Design the screw for a small mains terminal. It stands with its tip on a fixed brass bar, and turning it draws a threaded steel cage upward. Measure everything from the bar's top.

- The cage has an M3 x 0.5 thread, 3.05 mm long, which starts at 0 and rises 3 mm.
- A plastic roof lies from 8.9 to 11.4 mm, with a hole of 4.61 mm at its narrowest. The screw is put in from below and must never come out through the top.
- Above the roof is a well 5.8 mm wide for the driver, either a flat blade or a size 1 cross bit. Nothing may stand above the roof.

Tightening torque is 0.5 N m, which makes about 900 N. Indoor use, four to a device, 400,000 a year.

At 400,000 a year the screw is cold headed from 23MnB4 wire with a rolled thread, then hardened to class 8.8 and zinc plated. At 0.5 N m the 2.39 mm core sees 900 / 4.47 = 201 MPa of thrust and about 187 MPa of torsion. Combined, that is about 380 MPa against a yield of 640.

The M3 shank is 8 mm long, and its thread runs to 7.2 mm, past the 6.05 mm that the raised cage reaches. Above it a collar 5.2 mm wide and 0.7 mm thick stays under the roof with 0.2 mm of play. The 4.4 mm head passes through the hole and ends at 11.2 mm, just below the roof's top.

The cross is 1 mm wide and 1.4 mm deep and runs out through the head's side, so a flat blade fits too. Head and collar take about 2.8 diameters of wire, which calls for two blows.

The model, in FreeCAD:

```python
"""Terminal screw."""

import FreeCAD as App
import Part
from FreeCAD import Vector

HEAD_D, HEAD_H, CROSS_W, CROSS_DEPTH = 4.4, 2.5, 1, 1.4
M3 = 3
SHANK = 8
COLLAR_D = 5.2
COLLAR_H = 0.7
SCREW_L = SHANK + COLLAR_H + HEAD_H


def screw_profile(shank=M3):
    """Half section of the terminal screw, from its tip."""
    collar = SHANK + COLLAR_H
    return [(0, 0), (shank / 2 - 0.3, 0), (shank / 2, 0.4), (shank / 2, SHANK - 0.2), (shank / 2 + 0.2, SHANK), (COLLAR_D / 2, SHANK),
            (COLLAR_D / 2, collar), (HEAD_D / 2, collar), (HEAD_D / 2, SCREW_L - 0.2), (HEAD_D / 2 - 0.2, SCREW_L),
            (1.1, SCREW_L), (0.3, SCREW_L - CROSS_DEPTH - 0.3), (0, SCREW_L - CROSS_DEPTH - 0.3)]


points = [Vector(x, 0, z) for x, z in screw_profile()]
outline = Part.Face(Part.makePolygon(points + points[:1]))
screw = outline.revolve(Vector(0, 0, 0), Vector(0, 0, 1), 360)
for length, width in ((COLLAR_D, CROSS_W), (CROSS_W, COLLAR_D)):  # takes a size 1 cross bit or a flat blade
    corner = Vector(-length / 2, -width / 2, SCREW_L - CROSS_DEPTH)
    screw = screw.cut(Part.makeBox(length, width, CROSS_DEPTH, corner))

result = screw.removeSplitter()
Part.show(result)
```
